In a toy quadcopter with thin, flexible shells, this part keeps a motor and a rotor shaft at the right distance for their gears.

Heights from the shells' joint plane, mm:
- Rotor axis and motor axis upright, 14.2 apart.
- Motor: 8.5 x 20 can, front face at -0.7, shaft down. It goes in from above with its pinion, 4.6 across, already on. Its leads run up the side away from the rotor. 1 W of heat.
- Two bushes, 3.5 diameter, 2.6 long with a 0.6 flange, flanges outward on faces at -2.4 and 16.15.
- It stands on a deck with its top at -1.6, in holes of 5.6 (rotor) and 6.8 (motor).
- The upper shell centres its top in 5.6, and presses down at 6.3, 5.2 from the rotor.
- Tooth force 0.7 N.
- Humid gardens; 400,000 a year.

A tube for the bushes and a socket for the motor, joined by a web, come out of one mould, so the gear centres don't depend on assembly. Polypropylene with 30% glass is stiff, creeps little under the motor's warmth and, unlike nylon, doesn't swell in damp air.

The socket is 0.06 mm tight on the can. Its lowest 2.8 mm is straight and the rest has slight draft, so it grips over about 6 mm. A slit for the leads starts at height 4; below that the socket is a closed ring and keeps its grip. The 5 mm opening under the motor lets the pinion through and leaves a ledge for the can's face.

The tube is 5.4 mm outside, with a bush seat at each end, as far apart as the height allows, to hold the shaft upright. Short spigots under tube and socket enter the deck with 0.1 mm of play a side. The web ends at 6.3, where the upper shell holds it down.

The model, in build123d:

```python
"""Motor holder. One moulding carries motor and bushes, so that the mesh does not depend on the shells. Its glass-filled PP neither swells nor opens with the motor's heat."""

from build123d import *

WALL = 0.75  # of the upper shell; the tube ends at the underside of its top
MODULE = 0.4
PINION_TEETH = 9
GEAR_TEETH = 62
CENTRES = MODULE * (PINION_TEETH + GEAR_TEETH) / 2
MOTOR_D = 8.5
MOTOR_Z = -0.7
BUSH_PRESS = 0.02
MOTOR_PRESS = 0.06
BUSH_D, BUSH_L, BUSH_FLANGE = 3.5, 2.6, (4.6, 0.6)
DECK = (-2.4, -1.6)
TUBE_R = 2.7
PILOT_RING_R = 3.3
PINION_WAY_R = 2.5
WEB_TOP = 6.3
SOCKET_TOP, SOCKET_RING_TOP, SOCKET_WALL, SOCKET_SLIT, SOCKET_LAND = 7.3, 4, 0.85, 2.2, 2.8
CROWN_TOP = 16.9
TUBE_TOP = CROWN_TOP - WALL


def turned(points, at=(0, 0), rounds=()):
    """A solid of revolution about the upright through at, from (radius, z) points; rounds: (index, radius) of corners."""
    with BuildPart() as solid:
        with BuildSketch(Plane.XZ) as profile:
            with BuildLine():
                Polyline(*points, close=True)
            make_face()
            for k, radius in rounds:
                fillet(profile.vertices().sort_by_distance((*points[k], 0))[0], radius)
        revolve(axis=Axis.Z)
    return solid.part.moved(Location((*at, 0)))


socket, motor, seat = MOTOR_D / 2 + SOCKET_WALL, (-CENTRES, 0), (BUSH_D - BUSH_PRESS) / 2
seat_l = BUSH_L - BUSH_FLANGE[1]
with BuildPart() as holder:
    add(turned([(0, DECK[0]), (TUBE_R - 0.2, DECK[0]), (TUBE_R, DECK[0] + 0.2), (TUBE_R, DECK[1]), (TUBE_R + 0.9, DECK[1]), (TUBE_R + 0.9, MOTOR_Z), (TUBE_R + 0.16, MOTOR_Z), (TUBE_R, TUBE_TOP - 0.3), (TUBE_R - 0.3, TUBE_TOP), (0, TUBE_TOP)]))
    add(turned([(0, DECK[0]), (PILOT_RING_R - 0.2, DECK[0]), (PILOT_RING_R, DECK[0] + 0.2), (PILOT_RING_R, DECK[1]), (socket + 0.09, DECK[1]), (socket, SOCKET_TOP), (0, SOCKET_TOP)], motor))
    with BuildSketch(Plane.YZ):  # a web on a foot strip ties socket to tube
        Polygon((-2, DECK[1]), (2, DECK[1]), (2, MOTOR_Z - 0.1), (0.5, MOTOR_Z - 0.1), (0.4, WEB_TOP), (-0.4, WEB_TOP), (-0.5, MOTOR_Z - 0.1), (-2, MOTOR_Z - 0.1), align=None)
    extrude(amount=-CENTRES)
    r = (MOTOR_D - MOTOR_PRESS) / 2
    grip = [(r, MOTOR_Z), (r, MOTOR_Z + SOCKET_LAND), (r + 0.045, SOCKET_TOP - 0.4), (r + 0.3, SOCKET_TOP)]  # a straight land, then the least draft: it is tight over 6 of the can
    add(turned([(0, DECK[0]), (PINION_WAY_R, DECK[0]), (PINION_WAY_R, MOTOR_Z), *grip, (0, SOCKET_TOP)], motor), mode=Mode.SUBTRACT)
    ends = [[(0, z), (seat + 0.2, z), (seat, z + s * 0.2), (seat, z + s * (seat_l + 0.2))] for z, s in ((DECK[0], 1), (TUBE_TOP, -1))]
    add(turned([*ends[0], (seat - 0.08, (DECK[0] + TUBE_TOP) / 2), *ends[1][::-1]]), mode=Mode.SUBTRACT)
    with BuildSketch(Plane.YZ.offset(-CENTRES - 1)):  # the leads pass this slit; under it the socket is a closed ring
        with Locations((0, SOCKET_TOP + 1)):
            Trapezoid(SOCKET_SLIT + 0.4, SOCKET_TOP + 1 - SOCKET_RING_TOP, 88.5, rotation=180, align=(Align.CENTER, Align.MIN))
    extrude(amount=-socket, mode=Mode.SUBTRACT)

result = holder.part
```
